The fuselage pod of a 40 kg unmanned aircraft hangs from its wing at two cross-frames. This part joins one frame to the wing. Datum: x from the centre line, z from the ground.

- Wing: two vertical M6 bolts at x ±80, which seat the wing at z 506.5 and reach up to 12.5 mm below it. They enter through 20 mm round holes in the cover.
- Frame: 9 mm plywood, flat against the part's rear face, with holes for M5 bolts at x ±107, z 456.
- Below: a cable duct up to z 461.5, within x ±44.
- Above: a cover whose inside is at z 492 in the middle, 486 at x ±84 and 466 at x ±116.
- Load: 250 N up or down at each wing bolt.
- Salt air; 40 a year.

The wing bolts stand higher and further in than the frame bolts, with a duct and a cover between. A flat profile can link all four points, so I cut it by laser from 12.7 mm 6061-T6 plate and tap it.

The bar runs from z 462 to 480, just over the duct and under the cover. From x ±84 its ends droop to the M5 holes, following the cover down.

Two lugs, 12.7 mm square, rise to z 506.5. Their diagonal is 18 mm, so they pass the 20 mm holes. Each has 15 mm of M6 thread for the 12.5 mm of bolt.

The thread sets the plate's thickness: it leaves 3.3 mm of metal beside an M6. Strength has plenty in hand: 250 N × 27 mm on a section of 12.7 × 18 mm is about 10 MPa. The 18 mm depth also leaves 6 mm round each 5.5 mm frame hole.

The model, in build123d:

```python
"""Wing yoke, drawn flat: x from the centre line, y up from the ground, z forward from the rear face."""

from build123d import *

CLEAR = {2.9: 3.2, 3: 3.4, 3.5: 3.8, 4: 4.5, 5: 5.5, 6: 6.6, 8: 8.4}  # clearance holes
PITCH = {3: 0.5, 4: 0.7, 5: 0.8, 6: 1, 8: 1.25}
YOKE_Z, YOKE_BOLT, YOKE_KNEE = (462, 480), (107, 456), 84  # the ends droop from the knee to the bolts, over the frames' sides
WING_Z = 510
HARD_T = 12.7
LUG_SEAT = -3.5
POD_BOLT_X = 80
LUG_TOP, LUG_THREAD = WING_Z + LUG_SEAT, 15
Y = Vector(0, 1, 0)
Z = Vector(0, 0, 1)
CUT = Mode.SUBTRACT
SIDES = {1: "Port", -1: "Starboard"}


def barrel(d, start, way, length, mode=Mode.ADD):
    """A cylinder from a point along a direction, in the open builder."""
    add(Solid.make_cylinder(d / 2, length, Plane(Vector(start), z_dir=way)), mode=mode)


def bore(d, start, way, length):
    barrel(d, start, way, length, CUT)


def window(xs, ys, r=0, mode=CUT):
    """A rectangle between limits, in the open sketch."""
    with Locations((sum(xs) / 2, sum(ys) / 2)):
        size = abs(xs[1] - xs[0]), abs(ys[1] - ys[0])
        RectangleRounded(*size, r, mode=mode) if r else Rectangle(*size, mode=mode)


def about(width, middle=0):
    return middle - width / 2, middle + width / 2


YOKE_BOLTS = [(x, YOKE_BOLT[1]) for x in about(2 * YOKE_BOLT[0])]


def lug_threads(x):
    for s in SIDES:
        bore(6, (s * x, LUG_TOP, HARD_T / 2), -Y, LUG_THREAD)
        bore(6 - PITCH[6], (s * x, LUG_TOP, HARD_T / 2), -Y, LUG_THREAD + 3)


depth = YOKE_Z[1] - YOKE_Z[0]
with BuildSketch() as yoke:
    window(about(2 * YOKE_KNEE), YOKE_Z, mode=Mode.ADD)
    for knee, bolt in zip(about(2 * YOKE_KNEE), YOKE_BOLTS):
        arm = Vector(bolt) - Vector(knee, sum(YOKE_Z) / 2)
        SlotCenterPoint(Vector(bolt) - arm / 2, bolt, depth)
    for x in about(2 * POD_BOLT_X):
        window(about(HARD_T, x), (YOKE_Z[0], LUG_TOP), mode=Mode.ADD)
with BuildPart() as piece:
    extrude(yoke.sketch, HARD_T)
    for x, z in YOKE_BOLTS:
        bore(CLEAR[5], (x, z, 0), Z, HARD_T)
    lug_threads(POD_BOLT_X)

result = piece.part
```
